Design the lever that turns a grooved disc's motion into the pull of a heater cable. Take the pivot axis as datum, angles anticlockwise seen from the rear, and heights rearward from the housing's back plate.

It turns on a post 14.4 mm across at the plate, drafted 0.6 degrees and 17.8 mm high. The disc's face is at 10 mm. Its groove is 4.6 mm wide and 2.8 mm deep, and starts 31 mm from the pivot at 200.5 degrees; it moves the lever by 15.5 degrees. The disc's pinion, 15.9 mm across, stands 39.5 mm away at 226.5 degrees.

The cable's pin starts 64 mm out at 248 degrees: shank 3.4 mm, head 4.5 x 1.2 mm, core 1.5 mm in a 1.8 mm ferrule, at height 14.3 mm and heading near 0 degrees. Another lever turns above 14.5 mm between radii of 29 and 34 mm, and above 18 mm elsewhere. The cable drags with 20 N, or 100 N if its flap seizes. Volume: 150,000 a year.

With a seized flap the groove pushes with 100 x 64/31 = 206 N at the start. At the end of the travel it pushes 36 degrees off square to the follower's arm, with 206 / cos 36 = 255 N, so the two arms need a stiff link. I mould the lever in PA6 with 30% glass. Both arms are 3 mm plates just above the disc. Between them stands a box with a 1.6 mm rim at 28 mm radius and three spokes, which fits inside the other lever's sweep.

Where the cable arm leaves the box it is 14.9 mm wide: 100 x 36 / 111 = 32 MPa, which is safe. The follower is a solid 4.4 mm pin with 0.2 mm of play in the groove, and it stops 0.3 mm above the floor.

The cable end is a keyhole with its slot along the arm. The 2.2 mm slot passes the ferrule but not the shank, so the pin is captive once the cable lies across the arm. A recess takes the pin's head. The hub uses the post's full height against tilting. Everything draws along the pivot, so the mould needs no slides.

The model, in OpenSCAD:

```openscad
/* Blue lever. */

$fn = 180;
eps = 0.01;

RIB = 1.6;
DRAFT = 0.6;
PLAY = 0.2;
DISC_FACE = 10;
FOLLOWER_R = 31;
FOLLOWER_ANGLE = 200.5;
FOLLOWER_D = 4.4;
GROOVE_DEPTH = 2.8;
HUB_R = 9.2;
FORK_T = 3;
BLUE_ARM = 64;
LEFT_ANGLE = 248;
POST_R = 7.2;
POST_TOP = 17.8;
BLUE_Z = DISC_FACE + 0.3;
BLUE_BOX_R = 28;  // ribbed box between its two arms
BLUE_BOX_SPAN = [191, 261];
PIN_D = 4.5;
SHANK_D = 3.4;
HEAD_H = 1.2;
SLOT_W = 2.2;
TIP_R = 5.5;

follower = polar(FOLLOWER_R, FOLLOWER_ANGLE);
start = BLUE_BOX_SPAN[0];
end = BLUE_BOX_SPAN[1];
middle = (start + end) / 2;
box_r = BLUE_BOX_R + PLAY;
rib_h = POST_TOP - PLAY - (BLUE_Z + FORK_T);
inner_r = BLUE_BOX_R - RIB;
spoke_l = BLUE_BOX_R - RIB / 2;
eye = polar(BLUE_ARM, LEFT_ANGLE);

function polar(r, angle, about = [0, 0]) = about + r * [cos(angle), sin(angle)];

function arc(r, from, to, about = [0, 0], n = 48) =
    [for (i = [0:n]) polar(r, from + (to - from) * i / n, about)];

// A drafted round boss or core pin, of radius r at z0.
module peg(r, z0, z1, draft = DRAFT) {
    h = abs(z1 - z0);
    translate([0, 0, z0])
        mirror([0, 0, z1 > z0 ? 0 : 1])
            cylinder(h = h, r1 = r, r2 = r - h * tan(draft));
}

module rod(r, z0, z1, at = [0, 0]) {
    translate([at[0], at[1], min(z0, z1)])
        cylinder(h = abs(z1 - z0), r = r);
}

// The plate narrows downwards from its upper face; its outlines are convex
module plate(draft = 1) {
    translate([0, 0, BLUE_Z])
        hull() {
            linear_extrude(eps)
                offset(delta = -FORK_T * tan(draft)) children();
            translate([0, 0, FORK_T - eps])
                linear_extrude(eps) children();
        }
}

// A rib narrows upwards from the plate, into which its foot is sunk
module rib() {
    translate([0, 0, BLUE_Z + FORK_T])
        hull() {
            translate([0, 0, -eps])
                linear_extrude(eps) children();
            translate([0, 0, rib_h - eps])
                linear_extrude(eps)
                    offset(delta = -rib_h * tan(DRAFT)) children();
        }
}

module sector(r, from, to) {
    polygon(concat([[0, 0]], arc(r, from, to)));
}

// cable arm: the straight side runs smoothly into the round tip
module arm_tip() {
    tip = [BLUE_ARM, 0];
    slope = atan2(0.5, BLUE_ARM);
    touch = polar(TIP_R, slope - 90, tip);
    polygon(concat(
        [polar(-BLUE_ARM, slope, touch)],
        arc(TIP_R, slope - 90, 95, tip),
        [[0, -5]]
    ));
}

// its wide side, which ends inside the round tip
module arm_side() {
    polygon([
        [0, -5.5], [BLUE_ARM + 1, -4], [BLUE_ARM + 1, TIP_R - 3.5 / 19],
        [45, 9], [0, HUB_R]
    ]);
}

// follower arm, which ends inside its round tip
module follower_arm() {
    polygon([
        [0, -8], [BLUE_BOX_R - 1, -5], [FOLLOWER_R + 1, -1.75],
        [FOLLOWER_R + 1, 1.75], [BLUE_BOX_R - 1, 5], [0, 8]
    ]);
}

// a rim and three spokes
module ribs() {
    difference() {
        rib() sector(BLUE_BOX_R, start + 0.5, end - 0.5);
        peg(inner_r, BLUE_Z + FORK_T - 2 * eps, POST_TOP - PLAY + eps, draft = -DRAFT);
    }
    for (angle = [start + 3.5, middle, end - 3.5])
        rotate(angle)
            rib() translate([0, -RIB / 2]) square([spoke_l, RIB]);
}

module lever() {
    difference() {
        union() {
            rotate(LEFT_ANGLE) {
                plate() arm_side();
                plate() arm_tip();
            }
            plate() sector(box_r, start, end);
            rotate(FOLLOWER_ANGLE) plate() follower_arm();
            plate() circle(HUB_R + PLAY);
            plate() translate(follower) circle(2.4);

            ribs();
            peg(HUB_R + 0.1, BLUE_Z + eps, PLAY);
            peg(HUB_R + PLAY, BLUE_Z + FORK_T - eps, POST_TOP);
            rod(FOLLOWER_D / 2, BLUE_Z + eps, DISC_FACE - GROOVE_DEPTH + 0.3, follower);
        }

        // A lever's running fit on its post
        peg(POST_R + 0.12, PLAY - eps, POST_TOP + eps);

        // The eye for a cable pin's shank, with a slot that only the core passes, and the recess for its head
        rod(SHANK_D / 2 + 0.1, BLUE_Z - eps, BLUE_Z + FORK_T + eps, eye);
        rotate(LEFT_ANGLE)
            translate([BLUE_ARM, -SLOT_W / 2, BLUE_Z - eps])
                cube([7, SLOT_W, FORK_T + 2 * eps]);
        rod(PIN_D / 2 + 0.7, BLUE_Z - eps, BLUE_Z + HEAD_H + 0.1, eye);
    }
}

lever();
```
